One of four feet that lead a craned load box into place and take its holding bolt. Datum: the foot's axis and the top of the deck.

- Box floor, 3.42 mm steel, with a 20 mm hole: its underside is 31.4 mm above the deck, where rubber elsewhere carries the load. The foot stays with the box.
- Deck, 7.94 mm thick, with a 36 mm hole.
- M16 bolt from inside the box into a threaded block under the deck, drawn to 60 kN.
- A guide strip's face is 43 mm from the axis.
- The crane may bring the box in 12 mm off toward the strip, and 5 mm off along it.
- Braking: 2.2 kN sideways on each foot.
- Coolant mist.
- 200 a year.

Everything here is round about the bolt, so I turn it from 80 mm S235 bar, which welds well to the floor.

There are two steps of guiding. A cone from 50 to 80 mm over 20 mm of height gives 15 mm a side against the guide strip, more than the crane's 12. The 80 mm body then runs with 3 mm of play. Below the sole a tip, 24 mm wide at its end and 32 at the root, drops 7 mm into the 36 mm hole and finds the bolt's place to within 2 mm.

The body is 31.4 mm high, so the sole meets the deck just as the floor meets its rubber, and the bolt clamps steel on steel. The ring between 50 and 36 mm is 946 mm²; 60 kN makes 63 MPa. Friction at 0.15 then holds 9 kN against 2.2.

The bore is 20 mm right through, for easy entry, and the top edge has a 3 mm chamfer for the weld.

CAD program (build123d, mm):

```python
"""Box foot."""

from build123d import *

PAD_T = 25.4
RUBBER_T = 6
DECK_Z = 244
PAD_TOP = DECK_Z + PAD_T
BOX_FLOOR_Z = PAD_TOP + RUBBER_T
BOX_FOOT_D = 80
BOX_FOOT_SOLE = 50
BOX_FOOT_CONE = 20
BOX_SOCKET = 36
BOX_FOOT_BORE = 20
BOX_FOOT_H, BOX_FOOT_TIP = BOX_FLOOR_Z - DECK_Z, 7
BOX_FOOT = [(BOX_FOOT_BORE, -BOX_FOOT_TIP), (24, -BOX_FOOT_TIP), (BOX_SOCKET - 4, 0), (BOX_FOOT_SOLE, 0), (BOX_FOOT_D, BOX_FOOT_CONE), (BOX_FOOT_D, BOX_FOOT_H, 3),
            (BOX_FOOT_BORE, BOX_FOOT_H)]


def chamfered(rows):
    """The corners (radius, station) of a turned outline, with its chamfers; a rounded corner keeps its radius."""
    points, out = [Vector(r[0] / 2, r[1]) for r in rows], []
    for k, (here, spec) in enumerate(zip(points, rows)):
        beside = points[k - 1], points[(k + 1) % len(points)]
        if len(spec) > 2 and spec[2] > 0:
            out += [tuple(here + (p - here).normalized() * spec[2])[:2] for p in beside]
        else:
            out.append((here.X, here.Y, *(-c for c in spec[2:])))
    return out


def half_section(rows):
    return outline(chamfered(rows), Plane.XZ)


def outline(corners, plane=Plane.XY):
    """A polygon; a corner's third number is its radius."""
    with BuildSketch(plane) as shape:
        Polygon(*(c[:2] for c in corners), align=None)
        for x, y, radius in (c for c in corners if len(c) > 2):
            fillet(shape.vertices().sort_by_distance((x, y, 0))[0], radius)
    return shape.sketch


rows = BOX_FOOT

with BuildPart() as piece:
    revolve(half_section(rows), Axis.Z)

result = piece.part
```
